A motor-driven slider pushes a pipette's piston down 17 mm through this part, and a spring returns it. Depths are measured down from the slider's underside at the top of the stroke.

- The frame has a Ø4 hole from 17 to 18.8 mm, which opens to about Ø6 below that.
- The spring, Ø7.3 outside and 6.4 inside, pushes up at 26.8 with 1.6 to 2.5 N. The tube round it is Ø8 at its narrowest within the stroke.
- The steel piston is Ø1. Its top is at 31.3, with a Ø0.7 groove from 34.8 to 36.8. Seal drag is up to 0.6 N.
- A retainer has a 2.8 mm slot down to 60.8, then a Ø3.9 pocket to 81.2. When the unit is taken out, the piston must be caught before it rises 1 mm. Pushed past its stroke, it must seat the retainer.

The unit is pulled out by its upper end, cleaned with ethanol and autoclaved at 121 °C. We need 20,000 a year.

Slider, spring, piston and retainer all meet on one axis, so this is a single slender moulding, 63.5 mm long, formed directly over the piston. Plastic fills the piston's groove and locks it. PVDF stands the ethanol and the autoclave.

The upper stem tapers from Ø3.7 to Ø3.1 and passes the frame's hole freely. In use it carries at most 2.5 + 0.6 = 3.1 N. As a Ø3.1 column held only at the flange it would buckle at about π² × 2,000 × 4.5 / (4 × 26.8²) = 31 N. It is also the handle for pulling the unit out. Its end is chamfered by 0.5.

A Ø7.6 flange takes the spring, and a Ø6.2 spigot under it centres the coil. The Ø2.6 shank below fits the retainer's slot.

At its foot is a Ø3.6 catch, 2 mm long. It sits 0.7 mm below the slot, so it holds the piston after that rise. At the bottom of the stroke it is 0.7 mm above the pocket's floor, and a further push by hand seats the retainer.

The part in FreeCAD (millimetres):

```python
"""Piston head.

Z points up from the underside of the spring flange, 26.8 below the slider's underside at the top of the stroke.
SEAL_Z, BRIDGE_Z, PISTON_Z, HEAD_Z, HEAD_FROM and HEAD_TO count up from the pipette's lower end, without its tip.
"""

import FreeCAD as App
import Part
from FreeCAD import Vector

FOOT = 112
PISTON_D = 1
STROKE = 17
NOSE_Z = 7.5
NOSE_H = 5
FLOOR = NOSE_H + 1.8
COVER_SEAT = FOOT + NOSE_Z
SEAL_Z = 38
BRIDGE_Z = 82.5
PISTON_Z, PISTON_L, PISTON_POINT, PISTON_GROOVE = SEAL_Z - 1.5, 75.5, (0.6, 1), (0.7, 70, 72)
SHANK_D, CATCH_D, CATCH_H, CATCH_PLAY, COIL_SEAT_D = 2.6, 3.6, 2, 0.7, 6.2  # the piston head's catch runs in the retainer
HEAD_Z, HEAD_FROM, HEAD_TO = 116.5, BRIDGE_Z - CATCH_PLAY - CATCH_H, COVER_SEAT + FLOOR + STROKE  # the spring flange, and the stem's ends


def turned(*outline):
    """An outline of (radius, z), revolved about Z."""
    points = [Vector(r, 0, z) for r, z in outline]
    face = Part.Face(Part.makePolygon(points + points[:1]))
    return face.revolve(Vector(0, 0, 0), Vector(0, 0, 1), 360)


def make_piston():
    r, (point, taper), (groove, low, high) = PISTON_D / 2, PISTON_POINT, PISTON_GROOVE
    return turned((0, 0), (point / 2, 0), (r, taper), (r, low), (groove / 2, low), (groove / 2, high), (r, high), (r, PISTON_L), (0, PISTON_L))


low, high, shank, seat = HEAD_FROM - HEAD_Z, HEAD_TO - HEAD_Z, SHANK_D / 2, COIL_SEAT_D / 2
catch = [(0, low), (CATCH_D / 2, low), (CATCH_D / 2, low + CATCH_H), (shank, low + CATCH_H)]
flange = [(shank, -1), (seat - 0.2, -0.9), (seat, 0), (3.8, 0), (3.8, 1.2), (1.85, 1.3)]
head = turned(*catch, *flange, (1.55, high), (0, high))
head = head.makeChamfer(0.5, [e for e in head.Edges if e.CenterOfMass.z > high - 0.01])
head = head.cut(make_piston().translated(Vector(0, 0, PISTON_Z - HEAD_Z)))

result = head
Part.show(result)
```
